- Front edge of a deck chair's seat frame, joining its two side rails. Bare knees and calves rest on it.
- Datum: the bar's own axis at mid-length.
- The rails' inner faces are 442 mm apart. Each has a round-ended mortise on the axis, 25 mm fore and aft, 10 mm high and 15 mm deep.
- A second cross bar has its near face 22.5 mm behind the axis. Two layers of bound cloth, 2.2 mm in all, must pass between the bars; a 19 mm rod below them must not.
- Load: a person perching, 1,100 N downward, which bends it most in the middle.
- Rain, sun and salt air.
- One per chair, 20,000 a year.

Perching sets the thickness. With 1,100 N in the middle of 442 mm, the bending moment is 122 N m. In acacia 35 mm wide and 24 mm thick, with its corners rounded to 8 mm, that gives about 42 MPa, under half of what clear wood bears. At 20 mm thick, with the same rounding, it would be about 62 MPa.

The 35 mm width leaves a 5 mm slot to the next bar: more than twice the cloth's thickness, and about a quarter of the rod's. The 8 mm rounding is for the legs.

The bar is a planed, moulded length with a tenon cut on each end. The tenons are 24.8 x 9.8 mm, which leaves 0.2 mm for glue, and 14 mm long, so that the shoulders close before the tenons reach the mortise floors.

The model, in CadQuery:

```python
"""Front bar."""

import cadquery as cq

SEAT_SPAN = 442
BAR_W = 35
FRONT_T, FRONT_R = 24, 8
MORTISE_W = 25
MORTISE_T = 10
TENON_L = 14
TENON_PLAY = 0.2


def tenons(span):
    return (
        cq.Workplane("XY")
        .slot2D(MORTISE_W - TENON_PLAY, MORTISE_T - TENON_PLAY)
        .extrude(span / 2 + TENON_L, both=True)
    )


span = SEAT_SPAN
thickness = FRONT_T
radius = FRONT_R

bar = (
    cq.Workplane("XY")
    .box(BAR_W, thickness, span)
    .edges("|Z")
    .fillet(radius)
    .union(tenons(span))
)

result = bar
```
